- Holds an M3 crank pin square in a plastic crank disc and clamps it there.
- Disc: 2.85 to 3.15 mm thick, with a reamed 4.6 mm hole. The hole's centre is 4.75 mm from the disc's rim.
- Clamp force: about 500 N. The plastic should see no more than 15 MPa.
- Side force on the pin: about 8 N with the motor stalled.
- Fixed parts pass close to the disc's face. The tightest gap is 2.0 mm, and the disc can drift 0.2 mm into it.
- Tightened with a spanner, at the bench or on the robot. Used indoors.
- 800 a year.

A plain nut would leave the pin free to lean in its hole, so this one has a neck. It is 4.55 mm across in the 4.6 mm hole and 2.7 mm long, just short of the thinnest disc, so the flange seats first.

The flange is a hexagon 8 mm across flats. Its corners reach 4.6 mm from the centre and stay inside the rim. It bears on 39 mm² around the hole, so 500 N gives 13 MPa. A standard 5.5 mm hexagon would leave only about 10 mm² there.

A thickness of 1.2 mm keeps 0.6 mm clear of the fixed parts at the worst drift. The M3 thread runs through flange and neck, 3.9 mm in all.

It is turned from free-cutting brass hexagon bar, so the spanner flats need no milling. The neck's end has a lead-in.

The part in CadQuery (millimetres):

```python
"""Web nut. A crank pin's shoulder: its neck stands in the web's reamed hole, and its flange bears on the face"""

import math

import cadquery as cq

PILOT_PLAY, LEAD_IN = 0.05, 0.3
NECK_HOLE, NECK_L = 4.6, 2.7                              # the disc's hole is reamed for the neck, which is shorter than the thinnest disc
WEB_NUT_FLATS, WEB_NUT_T = 8, 1.2

result = (
    cq.Workplane("XY")
    .polygon(6, WEB_NUT_FLATS / math.cos(math.pi / 6))
    .extrude(-WEB_NUT_T)
    .faces(">Z").workplane()
    .circle((NECK_HOLE - PILOT_PLAY) / 2)
    .extrude(NECK_L)
    .faces(">Z").edges().chamfer(LEAD_IN)
    .faces(">Z").workplane()
    .hole(3)
)
```
